Needed 1,000 times a year, this part closes the spring chamber of a pump's pressure cutoff valve, houses the spring's adjuster and stops the valve's spool. Measured from the valve body's face, the chamber is an M24 x 1.5 port with a 25.8 mm sealing cone and a 22.5 mm bore; the spool's collar, 22.3 mm across with two flats 17.5 mm apart, rests 32 mm deep and must stop at 29 mm, and from it a 17 mm spring runs out to a 17.45 mm plunger, sealed by a 2 mm O-ring on a 14.4 mm groove floor, whose outer end moves between 9.8 and 15.5 mm outside the face. An M8 screw, locked by a nut, sets the plunger; the spool pushes outwards with up to 790 N, a neighbouring cap 21 mm across stands 25 mm away on a parallel axis, and mud and weather reach the outside.

One turned piece can do all three jobs, because chamber, plunger and screw share an axis.

**Stop:** a 21.8 mm nose reaches 29 mm into the chamber, so the collar stops after 3 mm wherever the screw is set. It meets the collar over about 66 mm², and 790 / 66 = 12 MPa suits unhardened free-cutting steel.

**Adjuster:** a 17.5 mm bore takes spring and plunger. It ends 16 mm outside the face, 0.5 mm beyond the plunger's furthest position. Its mouth opens to 18.7 mm, so the plunger's O-ring, about 18.4 mm across, slides in uncut. The last 10 mm is tapped M8.

**Seal:** behind the M24 thread, a 3 mm long neck leaves room for an O-ring in the port's cone. The 28 mm flange covers the cone's mouth and clears the next cap by 25 - 14 - 10.5 = 0.5 mm.

The flange is wider than the corners of the 24 mm hexagon, so I start from round bar and mill the hexagon. Paint protects the outside.

The part in build123d (millimetres):

```python
"""Cutoff cap."""

from collections import namedtuple
from math import radians, tan
from build123d import *

Z = Vector(0, 0, 1)
LEAD_IN, LEAD_IN_L = 1.2, 1.6  # the 20 degree cone that a seal is pushed over: on the diameter, and its length
M8 = (8, 1.25)
M8F = (8, 1)
M16F, M20F, M24F = (16, 1.5), (20, 1.5), (24, 1.5)
SAE4, SAE10 = (11.11, 1.27), (22.23, 1.814)  # 7/16-20 UNF and 7/8-14 UNF ports
PortSeal = namedtuple("PortSeal", "mouth depth angle neck relief inner cord")
PORT_SEALS = {M8F: PortSeal(9.1, 1.6, 12, 6.4, 2, 6.1, 1.6), SAE4: PortSeal(12.45, 2.4, 12, 9.25, 2.4, 8.92, 1.83),
              M16F: PortSeal(17.8, 2.4, 15, 13.8, 3, 13.3, 2.2), M20F: PortSeal(21.8, 2.4, 15, 17.8, 3, 17.3, 2.2),
              SAE10: PortSeal(23.9, 2.5, 15, 19.6, 3.2, 19.18, 2.46), M24F: PortSeal(25.8, 2.4, 15, 21.8, 3, 21.3, 2.2)}
PLUG_Y = 28
CAP_Y = -72
TAIL_Y = PLUG_Y - 8
SEAT_T = 3
SPOOL_L = 57
SPOOL_TRAVEL = 3
SPRING_Y = TAIL_Y - SPOOL_L - SEAT_T
Cap = namedtuple("Cap", "thread hexagon flange length bore depth nose")
CUTOFF_CAP = Cap(M24F, 24, 28, 26, 17.5, 16, True)
NOSE_L = SPRING_Y - SPOOL_TRAVEL - CAP_Y  # a cap's nose stops the spool at any setting
CAP_THREAD = 10
CAP_FLANGE = 4
LIMITER_ENDS = (-31, 38)
LIMITER_PLUNGER_Z = -39
STOP_BORE, STOP_WIRE, STOP_FLANGE, TORQUE_RANGE = 12, 1, 2, (-0.6, 0.8)  # only for a cap without a nose; not used in this one
STOP_RING_Z = LIMITER_ENDS[0] - LIMITER_PLUNGER_Z - TORQUE_RANGE[1] - STOP_WIRE / 2
STOP_STEP_Z = LIMITER_ENDS[0] - LIMITER_PLUNGER_Z - TORQUE_RANGE[0] + STOP_FLANGE
STOP_GROOVE = (STOP_BORE + STOP_WIRE, STOP_RING_Z - STOP_WIRE / 2, STOP_RING_Z + STOP_WIRE / 2 + 0.1)
Holes = namedtuple("Holes", "places along d depth kind pitch threaded profile", defaults=("drill", 0, 0, None))


def tapped(places, along, thread, length, depth=None, kind="drill"):
    return Holes(places, along, thread[0], depth or length + 2 * thread[1], kind, thread[1], length)


def drill_under(d, pitch):
    step = 0.05 if d - pitch < 13 else 0.25
    return round(round((d - pitch) / step) * step, 2)


def rod(d, z0, z1, mode=Mode.ADD):
    with Locations((0, 0, (z0 + z1) / 2)):
        Cylinder(d / 2, abs(z1 - z0), mode=mode)


def bore(d, z0, z1):
    rod(d, z0, z1, Mode.SUBTRACT)


def spun(*corners):
    """The solid that a closed line of (diameter, z) sweeps about z."""
    return Solid.revolve(Face(Wire.make_polygon([(d / 2, 0, z) for d, z in corners])), 360, Axis.Z)


def hexagon(flats, z0, z1, mode=Mode.ADD):
    """A hexagon with its corners turned off at 30 degrees, or a hexagon socket."""
    with BuildPart(mode=Mode.PRIVATE) as prism:
        with BuildSketch(Plane.XY.offset(z0)):
            RegularPolygon(flats / 2, 6, major_radius=False)
        extrude(amount=z1 - z0)
        if mode == Mode.ADD:
            add(spun((0, z0), *hexagon_blank(flats, z0, z1), (0, z1)), mode=Mode.INTERSECT)
    add(prism.part, mode=mode)


def hexagon_blank(flats, z0, z1):
    small, large = 0.96 * flats, 1.16 * flats
    bevel = (large - small) / 2 * tan(radians(30))
    return [(small, z0), (large, z0 + bevel), (large, z1 - bevel), (small, z1)]


def stud(thread, length):
    """A male thread under z = 0, with its relief and its chamfer."""
    d, root, relief = thread[0], PORT_SEALS[thread].neck, PORT_SEALS[thread].relief
    add(spun((0, 0), (root, 0), (root, -relief), (d, -relief), (d, (d - root) / 2 - length), (root, -length), (0, -length)))


def lead_in(d, z, way):
    """(diameter, z) of the cone at the mouth of a bore that runs on from z, up (1) or down (-1)."""
    return [(d + LEAD_IN, z), (d, z + way * LEAD_IN_L)]


def bored(profile):
    add(spun((0, profile[0][1]), *profile, (0, profile[-1][1])), mode=Mode.SUBTRACT)


def drill(holes):
    for h in holes.values():
        d = drill_under(h.d, h.pitch) if h.pitch else h.d
        mouth = [(h.d, 0), (h.d, h.threaded), (d, h.threaded)] if h.pitch else [(d, 0)]
        lead = 0 if max(map(abs, h.along)) > 0.999 or h.pitch else -d / 2
        wall = h.profile or [(h.d, lead), *mouth[1:], (d, h.depth)]
        tool = spun((0, wall[0][1]), *wall, (0, h.depth + 0.3 * d * (h.kind == "drill")))
        add([Plane(p, z_dir=h.along) * tool for p in h.places], mode=Mode.SUBTRACT)


def cap_holes(size):
    return {"adjuster thread": tapped([(0, 0, size.length)], -Z, M8, size.length - size.depth)}


def cap_mouth(size):
    """(diameter, z) from a cap's open end to where its plunger bore begins."""
    if size.nose:
        return lead_in(size.bore, -NOSE_L, 1)
    return [*lead_in(STOP_BORE, -CAP_THREAD, 1), (STOP_BORE, STOP_STEP_Z), *lead_in(size.bore, STOP_STEP_Z, 1)]


size = CUTOFF_CAP

with BuildPart() as cap:
    hexagon(size.hexagon, 0, size.length)
    rod(size.flange, 0, CAP_FLANGE)
    stud(size.thread, CAP_THREAD)
    if size.nose:
        rod(PORT_SEALS[size.thread].neck, -NOSE_L, -CAP_THREAD)
    else:
        bore(*STOP_GROOVE)
    bored([*cap_mouth(size), (size.bore, size.depth)])
    drill(cap_holes(size))

result = cap.part
```
